Design the housing that swings in a robot's fork and holds the last motor and reducer. Datum: where bend and twist axes cross; x toward the tool, y along the bend axis.

The fork's legs stand at y = ±38, its floor at x = −102. The bend reducer's output faces y = +34.5: 48 mm across, six M5 on 27 mm, 10 mm centre bore. Opposite, a 42 mm bearing sits from y = −36 to −29, and the motor's cable enters through it. The cable's carrier turns with the housing: its flange, 42 mm across, lies in the same bore from y = −27.5 to −22.5, held by an M4 set screw.

The twist motor's face is at x = 56: 40 mm square, 53.3 over corners, pilot 30, four M4 on 46 mm, 96 mm long. The twist reducer seats at x = 68: 62 mm across, eight M3 on 56 mm. Its output is at x = 97.

It swings ±130°, with 43 N m at peak. At the bend's zero a 4 mm pin goes through the leg at y = −38 into the housing, at x = 34.4, z = 18.3; at the twist's zero a 4 mm blade enters notches in the tool flange and in the housing's front rim, on the −z side. Bearing and reducer must share one axis. IP54. 300 a year; every gram hangs at full reach.

Weight at full reach calls for aluminium, and the hollow shape for a cored sand casting: A356, milled at the seats.

A 57 mm round room takes the motor, which is 53.3 mm over its corners, from the rear. A 12 mm web carries the motor on one side and the reducer on the other. The reducer sinks into a 62 mm bore up to the front face at x = 97. The rear face at x = −44 leaves 4 mm behind the motor, and four M3 threads take a cap.

Side faces at y = ±36 keep 2 mm to each leg. The far wall is 5.5 mm thick under the bend reducer's six screws, which go in from the near side through the bearing's bore. Peak torque puts 43 / (6 × 0.0135) = 530 N on each.

A 10 mm hole for a dowel in the reducer's centre is reamed in the same set-up as the bearing's bore, so both lie on one axis.

The part in build123d (millimetres):

```python
"""Wrist body."""

import functools
import math
from bisect import bisect
from itertools import accumulate
from typing import NamedTuple
from build123d import *

STOCK = 3  # the side faces' cutters start 1 mm higher than this above them; the cast bosses stand 2 mm proud there
DRAFT = 1.5
SLIDE = 0.01
LEAD = 0.5  # lead-in chamfer
PITCH = {3: 0.5, 4: 0.7, 5: 0.8, 6: 1, 8: 1.25, 10: 1.5, 12: 1.75, 16: 2}
CLEAR = {3: 3.4, 4: 4.5, 5: 5.5, 6: 6.6, 8: 9, 10: 11, 12: 13.5, 16: 18}
SINK = {3: 6.2, 4: 8, 5: 9.5, 6: 11, 8: 14, 10: 17.5, 12: 20}  # counterbores for cap screws
ZERO_NOTCH = 4
BEND_GAUGE = 4


class Servo(NamedTuple):
    """AC servo motor: square flange with pilot and four screws, then stator, brake and encoder in a row."""
    square: float
    length: float
    pilot: float
    pilot_length: float
    pcd: float
    screw: int
    flange: float
    shaft: float
    shaft_length: float
    key: float  # length of the DIN 6885 key; 0: a flat
    end_screw: int  # tapped centre of the shaft
    bearing: tuple
    sockets: tuple  # threads of the power and the encoder socket, which differ so that their plugs can't be swapped; none: one low plug, and a tapped flange


SERVO_40 = Servo(40, 96, 30, 2.5, 46, 4, 7, 8, 25, 0, 3, (8, 22, 7), ())


class Wave(NamedTuple):
    """Strain wave unit with its crossed roller bearing: the flange seats on z = 0, the output face lies at z = out."""
    flange: float
    flange_length: float
    body: float
    low: float
    high: float
    output: float
    out: float
    pcd: float
    count: int
    screw: int
    out_pcd: float
    out_count: int
    out_screw: int
    bore: float
    hub: float  # of the input
    hub_end: float


WAVE_17 = Wave(79, -8, 63, -8, 15, 48, 18.5, 71, 6, 4, 27, 6, 5, 10, 8, -28)
WAVE_17_FLAT = Wave(62, 23, 49, 0, 27, 44, 29, 56, 8, 3, 35, 8, 3, 14, 16, -6)
BEARING_30 = (30, 42, 7)
NOSE_BEAD = (80, 36.4)
BEAD = (3, 2)
FORK_SIDE = 53
NOSE_PCD = 78
BEND_ZERO_ANGLE = 28
BEND_DOWEL = (WAVE_17.bore, 18)
LEAD_CARRIER_FLANGE = (22.5, 5)
WRIST_ROWS = [(-50, -34, 34, -37, 37, 3), (-20, -35, 35, -39, 39, 3), (30, -35, 35, -39, 39, 3), (58, -35, 35, -39, 39, 2.3), (70, -35, 35, -37.5, 37.5, 2.05), (82, -35, 35, -35, 35, 2), (103, -34.6, 34.6, -34.6, 34.6, 2)]
WRIST_REAR, WRIST_NOSE, WRIST_FLAT, WRIST_ROOM = -44, 97, 36, 57
WRIST_WEB = (56, 68)
CARRIER_SPOT, CARRIER_SPOT_Z = 7, 29  # spot face for the lead carrier's set screw
WRIST_CAP_SCREWS = (44, 50)


def facing(way, x=0, y=0, z=0):
    """The face at that point which looks along way. Its own x is the piece's x, or y where it looks along x."""
    normal = [0, 0, 0]
    normal["XYZ".index(way[1])] = int(way[0] + "1")
    return Plane((x, y, z), x_dir=(0, 1, 0) if way[1] == "X" else (1, 0, 0), z_dir=normal)


def circle_of(pcd, count, start=0):
    return [(pcd / 2 * math.cos(a), pcd / 2 * math.sin(a)) for a in (math.radians(start + 360 * k / count) for k in range(count))]


def ring_of(pcd, count):
    """A bolt circle that straddles the x axis."""
    return circle_of(pcd, count, 180 / count)


def corners(across, along, x=0, y=0):
    return [(x + sx * across / 2, y + sy * along / 2) for sx, sy in ((1, 1), (-1, 1), (-1, -1), (1, -1))]


class Holes(NamedTuple):
    """Holes in a face. kind: drill, flat (flat bottom), ream or tap; depth is that of the full size."""
    face: Plane
    spots: list
    d: float
    depth: float
    kind: str = "drill"
    sink: tuple = ()  # a counterbore's diameter and depth
    over: float = 0  # metal that stands above the face
    fine: float = 0  # the pitch of a fine thread
    cone: float = 0  # a countersink's diameter

    @property
    def pitch(self):
        return self.fine or PITCH.get(self.d, 0)

    @property
    def drill(self):
        return {"tap": round(self.d - self.pitch + 0.01, 1), "ream": self.d - 0.2}.get(self.kind, self.d)

    @property
    def drill_depth(self):
        return self.depth + {"tap": 2 * self.pitch, "ream": 1}.get(self.kind, 0)

    def places(self, lift=0):
        return [Location(self.face) * Pos(x, y, lift) for x, y in self.spots]

    def seats(self):
        """Where the heads of screws in these holes bear."""
        return self.places(-self.sink[1] if self.sink else 0)

    def cutters(self):
        tip = 0 if self.kind == "flat" else 0.3 * self.drill
        steps = [(self.sink[0] / 2, self.over), (self.sink[0] / 2, -self.sink[1]), (self.d / 2, -self.sink[1])] if self.sink else [(self.d / 2, self.over)]
        if self.cone:
            steps = [(self.cone / 2 + self.over, self.over), (self.d / 2, (self.d - self.cone) / 2)]
        steps += [(self.d / 2, -self.depth)] + [(self.drill / 2, -self.depth), (self.drill / 2, -self.drill_depth)] * (self.drill != self.d)
        tool = spun([(0, self.over), *steps, (0, -self.drill_depth - tip)])
        return [tool.moved(at) for at in self.places()]


class Pocket(NamedTuple):
    """A milled bore (size: its diameter) or a pocket with round corners (size: length, width, radius), from over above the face to depth below it."""
    face: Plane
    size: object
    depth: float
    over: float = 0
    lead: float = 0
    spots: tuple = ((0, 0),)

    def cutters(self):
        if isinstance(self.size, tuple):
            length, width, r = self.size
            lobes = [(x, y, r, 0) for x, y in dict.fromkeys((x + 0.0, y + 0.0) for x, y in corners(length - 2 * r, width - 2 * r))]
            tool = Solid.extrude(outline(lobes, z=-self.depth), (0, 0, self.depth + self.over))
        else:
            r = self.size / 2
            mouth = [(r, -self.lead), (r + self.lead, 0)] + [(r + self.lead, self.over)] * bool(self.over) if self.lead else [(r, self.over)]
            tool = spun([(0, -self.depth), (r, -self.depth), *mouth, (0, self.over)])
        return [tool.moved(Location(self.face) * Pos(x, y)) for x, y in self.spots]


def tapped(face, spots, m, depth, over=0, fine=0):
    return Holes(face, spots, m, depth, "tap", over=over, fine=fine)


def cleared(face, spots, m, depth, sunk=0, over=0):
    return Holes(face, spots, CLEAR[m], depth, sink=(SINK[m], sunk) if sunk else (), over=over)


def notch(face, x, y, length, depth):
    """A zero notch that points at the face's middle, from a place on one of its axes."""
    return Pocket(face, (*((length, ZERO_NOTCH) if x else (ZERO_NOTCH, length)), ZERO_NOTCH / 2), depth, spots=((x, y),))


def machine(*features):
    """Cuts these features from the part that is being built."""
    for feature in features:
        add(feature.cutters(), mode=Mode.SUBTRACT, clean=False)


def spun(profile):
    """A round body about z from its half section (radius, z)."""
    return Solid.revolve(Face(Wire.make_polygon([(r, 0, z) for r, z in profile])), 360, Axis.Z)


def turn(profile, mode=Mode.ADD, on=Plane.XY):
    """Revolves a half section (radius, z) about the z of that plane, in the part that is being built."""
    revolve(on * Face(Wire.make_polygon([(r, 0, z) for r, z in profile])), Axis(on.origin, on.z_dir), mode=mode)


def outline(lobes, inset=0, z=0):
    """A face bounded by round lobes (x, y, radius, join), anticlockwise. join: 0 for a straight tangent to the next lobe, or the radius of a hollow arc."""
    links = []
    for (x, y, r, join), (x2, y2, r2, _) in zip(lobes, lobes[1:] + lobes[:1]):
        a, b, r, r2 = Vector(x, y, z), Vector(x2, y2, z), r - inset, r2 - inset
        span, way = (b - a).length, (b - a).normalized()
        if join:
            big = join + inset
            out = way.rotate(Axis.Z, -math.degrees(math.acos(((r + big) ** 2 + span**2 - (r2 + big) ** 2) / (2 * (r + big) * span))))
            centre = a + out * (r + big)
            p, q = a + out * r, b + (centre - b).normalized() * r2
            links.append((p, q, Edge.make_three_point_arc(p, centre + ((p + q) / 2 - centre).normalized() * big, q)))
        else:
            out = way.rotate(Axis.Z, -math.degrees(math.acos((r - r2) / span)))
            links.append((a + out * r, b + out * r2, Edge.make_line(a + out * r, b + out * r2)))
    rounds = [Edge.make_tangent_arc(before[1], before[2].tangent_at(1), after[0]) for before, after in zip(links, links[1:] + links[:1])]
    return Face(Wire([edge for link, arc in zip(links, rounds) for edge in (link[2], arc)]))


def boss(radius, low, parting, high, on):
    """A round cast boss with draft both ways from the parting."""
    lean = math.tan(math.radians(DRAFT))
    return on * spun([(0, low), *((radius - lean * abs(z - parting), z) for z in sorted({low, parting, high})), (0, high)])


def bead(x, radius):
    """Adds a low cast ring round the x axis."""
    crest, flank = BEAD[0] / 2, BEAD[1]
    turn([(0, x - crest - flank), (radius - flank, x - crest - flank), (radius, x - crest), (radius, x + crest), (radius - flank, x + crest + flank), (0, x + crest + flank)], on=facing("+X"))


def ridge(face, pull):
    """All that lies beyond a face which stands along the pull: the face keeps its stock, and gets draft both ways from its origin."""
    reach, rise = 250, 250 * math.tan(math.radians(DRAFT))
    across = Plane(face.origin, x_dir=pull, z_dir=Vector(pull).cross(face.z_dir))
    return Solid.extrude(across * Face(Wire.make_polygon([(0, 0, -reach), (reach, -rise, -reach), (reach, 60, -reach), (-reach, 60, -reach), (-reach, -rise, -reach)])), across.z_dir * 2 * reach)


def section(x, y0, y1, z0, z1, n, mid, slope):
    """The outline across X at x: y0 to y1 wide at height mid, z0 to z1 high. n: 2 an ellipse, 3 full, 6 nearly square. Both halves lean in from mid by slope, the draft."""
    y, half, edges = (y0 + y1) / 2, (y1 - y0) / 2, []
    for high in (z1 - mid, z0 - mid):
        lean = slope * abs(high)
        turns = [k * math.pi / 400 for k in range(401)]
        rise = [abs(math.sin(t)) ** (2 / n) if 0 < k < 400 else 0 for k, t in enumerate(turns)]
        fine = [Vector(x, y + (half - lean * r) * math.copysign(abs(math.cos(t)) ** (2 / n), math.cos(t)), mid + high * r) for t, r in zip(turns, rise)]
        run = [0, *accumulate((b - a).length for a, b in zip(fine, fine[1:]))]
        spots = [(bisect(run, s := run[-1] * k / 12) - 1, s) for k in range(1, 12)]
        points = [fine[0], *(fine[i] + (fine[i + 1] - fine[i]) * ((s - run[i]) / (run[i + 1] - run[i])) for i, s in spots), fine[-1]]
        ways = [Vector(0, -lean, way * high).normalized() * (run[-1] / 12) for way in (1, -1)]
        edges.append(Edge.make_spline(points, ways, parameters=list(range(13)), scale=False))
    return Wire(edges)


def even(rows, count):
    """Rows at even steps, on curves that pass through the given ones and never overshoot them."""
    steps = [b[0] - a[0] for a, b in zip(rows, rows[1:])]
    rates = [[(v - u) / h for u, v in zip(a, b)] for a, b, h in zip(rows, rows[1:], steps)]
    slopes = [rates[0], *([2 * p * q / (p + q) if p * q > 0 else 0 for p, q in zip(a, b)] for a, b in zip(rates, rates[1:])), rates[-1]]
    for i in range(count):
        s, k = i * sum(steps) / (count - 1), 0
        while k < len(steps) - 1 and s > steps[k]:
            s, k = s - steps[k], k + 1
        t, h = s / steps[k], steps[k]
        yield [(1 + 2 * t) * (1 - t) ** 2 * a + t * (1 - t) ** 2 * h * p + t * t * (3 - 2 * t) * b + t * t * (t - 1) * h * q for a, b, p, q in zip(rows[k], rows[k + 1], slopes[k], slopes[k + 1])]


def flowing(rows, pull="Z", wall=0, at=Plane.XY, count=14):
    """A smooth solid along X through rows (x, y0, y1, z0, z1, fullness), parted at 0 across the pull. With wall: the room inside it."""
    if pull == "Y":
        rows, at = [(x, -z1, -z0, y0, y1, n) for x, y0, y1, z0, z1, n in rows], Plane(Location(at) * Rot(-90, 0, 0))
    slope = math.tan(math.radians(DRAFT)) * (pull != "X")
    return Solid.make_loft([at * section(x, y0 + wall, y1 - wall, z0 + wall, z1 - wall, n, 0, slope) for x, y0, y1, z0, z1, n in even(rows, count)])


SIDE = Plane.XZ  # x and z of the piece, seen from the near side
ALONG = facing("+X")
CENTRE = [(0, 0)]
WRIST_BACK, WRIST_FRONT = facing("-X", WRIST_REAR), facing("+X", WRIST_NOSE)
WRIST_FAR, WRIST_NEAR = facing("+Y", y=WRIST_FLAT), facing("-Y", y=-WRIST_FLAT)
TWIST_MOTOR, TWIST_UNIT = facing("-X", WRIST_WEB[0]), facing("+X", WRIST_WEB[1])
WRIST_OUTPUT_Y = FORK_SIDE - WAVE_17.out
WRIST_BACK_FACE = Pocket(WRIST_BACK, (100, 100, 10), 0, over=8)
WRIST_MOTOR_SEAT = Pocket(TWIST_MOTOR, WRIST_ROOM - 2, 0, over=8)
WRIST_CAP_HOLES = tapped(WRIST_BACK, corners(*WRIST_CAP_SCREWS), 3, 8)
WRIST_FRONT_FACE = Pocket(WRIST_FRONT, (100, 100, 10), 0, over=8)
WRIST_UNIT_BORE = Pocket(WRIST_FRONT, WAVE_17_FLAT.flange, WRIST_NOSE - WRIST_WEB[1], lead=LEAD)
WRIST_MOTOR_BORE = Pocket(TWIST_UNIT, SERVO_40.pilot, WRIST_WEB[1] - WRIST_WEB[0] + 1)
WRIST_UNIT_HOLES = tapped(TWIST_UNIT, ring_of(WAVE_17_FLAT.pcd, WAVE_17_FLAT.count), WAVE_17_FLAT.screw, 8.5)
WRIST_MOTOR_HOLES = cleared(TWIST_UNIT, ring_of(SERVO_40.pcd, 4), SERVO_40.screw, WRIST_WEB[1] - WRIST_WEB[0] + 1, 5)
WRIST_FLATS = [Pocket(side, (80, 80, 10), 0, over=STOCK + 1) for side in (WRIST_FAR, WRIST_NEAR)]
WRIST_OUTPUT_SEAT = Pocket(WRIST_FAR, WAVE_17.output + 1, WRIST_FLAT - WRIST_OUTPUT_Y)
WRIST_OUTPUT_HOLES = cleared(WRIST_FAR, ring_of(WAVE_17.out_pcd, WAVE_17.out_count), WAVE_17.out_screw, 10)
WRIST_BEARING = Pocket(WRIST_NEAR, BEARING_30[1] + SLIDE, WRIST_FLAT - LEAD_CARRIER_FLANGE[0], lead=LEAD)
WRIST_SCREW_SEAT = Pocket(WRIST_NEAR, 39, WRIST_FLAT + WRIST_ROOM / 2 + 0.5)
WRIST_DOWEL_HOLE = Holes(WRIST_NEAR.offset(-WRIST_SCREW_SEAT.depth), CENTRE, BEND_DOWEL[0], 8, "ream")
WRIST_CARRIER_SPOT = Pocket(facing("+Z", y=-LEAD_CARRIER_FLANGE[0] - LEAD_CARRIER_FLANGE[1] / 2, z=CARRIER_SPOT_Z), CARRIER_SPOT, 0, over=8)
WRIST_CARRIER_HOLE = tapped(WRIST_CARRIER_SPOT.face, CENTRE, 4, CARRIER_SPOT_Z - BEARING_30[1] / 2 + 2)
WRIST_ZERO_HOLE = Holes(WRIST_NEAR, circle_of(NOSE_PCD, 1, BEND_ZERO_ANGLE), BEND_GAUGE, 8, "ream")
WRIST_ZERO = notch(WRIST_FRONT, 0, -38, 11, 4)


@functools.cache
def wrist_skin():
    with BuildPart() as skin:
        add(flowing(WRIST_ROWS, "Y", count=18))
        bead(*NOSE_BEAD)
        add(boss(29, -WRIST_FLAT - 2, 0, WRIST_FLAT + 2, SIDE))
        add(ridge(WRIST_BACK.offset(4), (0, 1, 0)), mode=Mode.SUBTRACT)
        add(ridge(WRIST_FRONT.offset(4), (0, 1, 0)), mode=Mode.SUBTRACT)
    return skin.part


@functools.cache
def wrist_core():
    r, (rear, front) = WRIST_ROOM / 2, WRIST_WEB
    return ALONG * spun([(0, -80), (r, -80), (r, rear - 3), (r - 1.5, rear - 2), (12, rear - 2), (12, front + 2), (27, front + 2), (r, front + 4), (r, 130), (0, 130)])


with BuildPart() as wrist:
    add(wrist_skin())
    add(wrist_core(), mode=Mode.SUBTRACT)
    machine(WRIST_BACK_FACE, WRIST_MOTOR_SEAT, WRIST_CAP_HOLES, WRIST_FRONT_FACE, WRIST_UNIT_BORE, WRIST_MOTOR_BORE, WRIST_UNIT_HOLES, WRIST_MOTOR_HOLES)
    machine(*WRIST_FLATS, WRIST_OUTPUT_SEAT, WRIST_OUTPUT_HOLES, WRIST_BEARING, WRIST_SCREW_SEAT, WRIST_DOWEL_HOLE, WRIST_CARRIER_SPOT, WRIST_CARRIER_HOLE, WRIST_ZERO_HOLE, WRIST_ZERO)

result = wrist.part
```
